Our saw has no earth wire and a metal gear case, so the motor's shaft may never become live. This part is the second layer of insulation, between the shaft and everything electrical on the armature. It also carries the torque between them.

Distances run rearward from the front face of the laminated core:

- Shaft: 13 mm across up to 66 mm, then 11 mm up to the rear bearing at 92.5 mm. It is knurled under the sleeve.
- Core: 0 to 50 mm, with a 16 mm bore. The bore has two opposite round notches, 1.5 mm in radius, centred 7.3 mm from the axis.
- Winding: reaches 18 mm beyond each end of the core.
- Commutator: 14 mm bore, 68 to 84 mm, pressed on from the rear.
- Fan: its hub has a 16.5 mm recess from −26 to −20.5 mm.

Keep 8 mm of creepage past the winding in front and past the commutator behind. Torque peaks at 1.95 N m, speed at 26,700 rpm, and the winding runs hot. 60,000 a year are needed.

A loose tube would need clearance on both sides and could slip. I mould the sleeve straight into the gap between shaft and core, so it fills the gap and locks both: the shaft by its knurl, the core by its notches. BMC is a thermoset: it insulates and keeps its shape beside a hot winding.

The sleeve is 16 mm across, which gives a 1.5 mm wall on the 13 mm shaft. It starts at −26 mm and ends at 92 mm. That is 8 mm past the winding in front and 8 mm past the commutator behind.

In the core's two notches the material forms ribs 0.8 mm high. At 1.95 N m each rib carries 1,950 / (2 × 8.4) = 116 N. Over 2.8 × 50 mm that is 0.8 MPa of shear.

At 68 mm the outside steps down to 14.06 mm. The step is a stop for the commutator, and the extra 0.06 mm is its press fit, turned after moulding. The wall there is still 1.5 mm, because the shaft is thinner. A 0.3 mm chamfer at the rear end starts the commutator.

CAD program (build123d, mm):

```python
"""Shaft sleeve. Z runs rearward, with the core's front face at Z = 80. The shaft's knurl is drawn plain."""

from math import radians, tan
from build123d import *

DRAFT = 1
PRESS = 0.01
RACE_FIT = 0.006
PINION_Z = 24
INNER_Z = 37
LEAD_IN = 0.3
PINION_BORE = 7
STACK_Z = 80
STACK_L = 50
WINDING_END = 18
COMMUTATOR_BORE = 14
COMMUTATOR_Z = STACK_Z + STACK_L + WINDING_END
COMMUTATOR_L = 16
SHAFT_D, NECK_D, NECK_Z, SLEEVE_D, COMMUTATOR_SEAT, CREEPAGE = 13, 11, COMMUTATOR_Z - 2, 16, COMMUTATOR_BORE + 0.06, 8
SLEEVE_Z, SLEEVE_END = STACK_Z - WINDING_END - CREEPAGE, COMMUTATOR_Z + COMMUTATOR_L + CREEPAGE
REAR_Z = SLEEVE_END + 0.5
SHAFT = [(PINION_BORE + PRESS, PINION_Z - 2.5), (9 + RACE_FIT, INNER_Z + 0.2), (SHAFT_D, INNER_Z + 8), (NECK_D, NECK_Z),
         (8 + RACE_FIT, REAR_Z), (0, REAR_Z + 7)]


def turned(*points):
    """Round about Z, from the (radius, z) corners of its section."""
    with BuildPart() as p:
        with BuildSketch(Plane.XZ):
            Polygon(*points, align=None)
        revolve(axis=Axis.Z)
    return p.part


def peg(d, z0, z1, draft=DRAFT):
    """d across at z0, narrowing toward z1."""
    return turned((0, z0), (d / 2, z0), (d / 2 - abs(z1 - z0) * tan(radians(draft)), z1), (0, z1))


def shaft_outline(steps, edge=0.3):
    """The (radius, z) corners of a stepped shaft with broken edges."""
    points, before = [], 0
    for d, z in steps:
        r = d / 2
        points += [(before, z), (r - edge, z), (r, z + edge)] if r > before else [(before, z - edge), (before - edge, z), (r, z)]
        before = r
    return points


def rotor_bore():
    """With two notches, which the sleeve fills."""
    with BuildSketch() as s:
        Circle(SLEEVE_D / 2)
        with PolarLocations(SLEEVE_D / 2 - 0.7, 2):
            Circle(1.5)
    return s.sketch


with BuildPart() as p:
    add(peg(SLEEVE_D, SLEEVE_Z, COMMUTATOR_Z, 0))
    add(peg(COMMUTATOR_SEAT, COMMUTATOR_Z, SLEEVE_END, 0))
    chamfer(p.edges().sort_by(Axis.Z)[-1], LEAD_IN)
    extrude(Pos(Z=STACK_Z) * rotor_bore(), STACK_L)
    add(turned(*shaft_outline(SHAFT)), mode=Mode.SUBTRACT)

result = p.part
```
